- Carries a robot's battery socket so that its plug can be pulled by hand from above.
- Datum: the axis of a 6.5 mm post, at the underside of the body's top plate. x is forward, z up.
- The plate is a bar from x = −10 to 10, with an open window, 48 mm wide, ahead of it. It has M2.5 countersunk holes at y = ±14.5.
- Socket mouth centred at x = 26, z = 2, facing forward and 25° up.
- Socket flange: 36 × 11 × 2.5 mm, with M2.5 clearance holes 29 mm apart. Behind it are two 10.2 mm barrels, 10 mm apart.
- Two 5 mm battery leads run back past the post and must not rub on it.
- Hand force on the plug: take 100 N either way.
- Five a year.

A tilted seat, a pad and a sleeve in one piece would take several set-ups to mill. At five a year I print it in PA12, which also insulates.

A 4 mm pad lies under the bar. Two cheeks rise from it through the window to the flange, with a 20.8 mm gap between them for the barrels and leads. The plug's force passes only about 5 mm from the cheeks' root: 100 N × 4.8 mm on 43 mm³ is 11 MPa, which is low for PA12.

Threads cut in nylon would wear, so four M2.5 heat-set inserts take the screws, two in the pad and two behind the flange. A collar with a 7 mm bore drops 17 mm round the post and keeps the leads off the metal. Its bore opens at the lower end so the post enters easily.

CAD program (CadQuery, mm):

```python
"""Socket holder. A pad under the back's middle bar, with two cheeks that take the flange of the pack's socket. Origin on the post's axis, 31.5 mm below the underside of the top plate."""

import math
import cadquery as cq

LEAD_IN = 0.3
GAP = 63
SPINE_WINDOWS = [(10, 77), (96, 217), (239, 304)]
PACK_SOCKET_AT, PACK_SOCKET_TILT = (26, 33.5), 25  # x and z of its mouth; the plug stands out above the top plate
EC5_D = 10.2
EC5_FLANGE = (11, 36, 2.5)
EC5_SCREW_Y = 14.5
HOLDER_PAD, HOLDER_CHEEK, HOLDER_COLLAR = (12, 37, 4), 12, (10.5, 7, 17)  # the collar keeps the leads off the post: outside, bore, long
INSERT_D = 3.5
INSERT_HOLE = 5.5
POWER_POLES = 10
SIDES = (1, -1)


def polar(r, angle, about=(0, 0)):
    return about[0] + r * math.cos(math.radians(angle)), about[1] + r * math.sin(math.radians(angle))


def heading(a, b):
    return math.degrees(math.atan2(b[1] - a[1], b[0] - a[0]))


def turned(points, angle, origin=(0, 0)):
    return [polar(math.hypot(*p), heading((0, 0), p) + angle, origin) for p in points]


EC5_SCREWS = [(0, s * EC5_SCREW_Y) for s in SIDES]
PACK_SOCKET = cq.Plane(cq.Location((PACK_SOCKET_AT[0], 0, PACK_SOCKET_AT[1]), (0, 1, 0), 90 - PACK_SOCKET_TILT))

(long, wide, thick), (high, _, flange), (collar, bore, drop), top = HOLDER_PAD, EC5_FLANGE, HOLDER_COLLAR, GAP / 2
seat = turned([(-flange, high / 2), (-flange, -high / 2), (-flange - HOLDER_CHEEK, -high / 2)], PACK_SOCKET_TILT, PACK_SOCKET_AT)
side = [(-long / 2, top), (SPINE_WINDOWS[0][0] + 1, top), *seat, (long / 2, top - thick), (-long / 2, top - thick)]

holder = (
    cq.Workplane("XZ")
    .polyline(side)
    .close()
    .extrude(wide / 2, both=True)
    .edges(cq.selectors.NearestToPointSelector((-long / 2, 0, top - thick)))
    .fillet(1)
    .edges(cq.selectors.NearestToPointSelector((seat[2][0], 0, seat[2][1])))
    .fillet(5)
)
gap = cq.Workplane(origin=(long / 2, 0, top)).box(GAP, POWER_POLES + EC5_D + 2 * LEAD_IN, GAP, centered=(False, True, True))
post_collar = cq.Workplane(origin=(0, 0, top - drop)).circle(collar / 2).extrude(drop)
holder = (
    holder.cut(gap)
    .union(post_collar)
    .copyWorkplane(cq.Workplane(origin=(0, 0, top)))
    .pushPoints([(0, 0)])
    .hole(bore)
    .faces("<Z")
    .edges(cq.selectors.RadiusNthSelector(0))
    .chamfer(2 * LEAD_IN)
    .copyWorkplane(cq.Workplane(origin=(0, 0, top)))
    .pushPoints(EC5_SCREWS)
    .hole(INSERT_D)
)
inserts = (
    cq.Workplane(PACK_SOCKET)
    .workplane(offset=-flange)
    .pushPoints(EC5_SCREWS)
    .circle(INSERT_D / 2)
    .extrude(-INSERT_HOLE)
)

result = holder.cut(inserts)
```
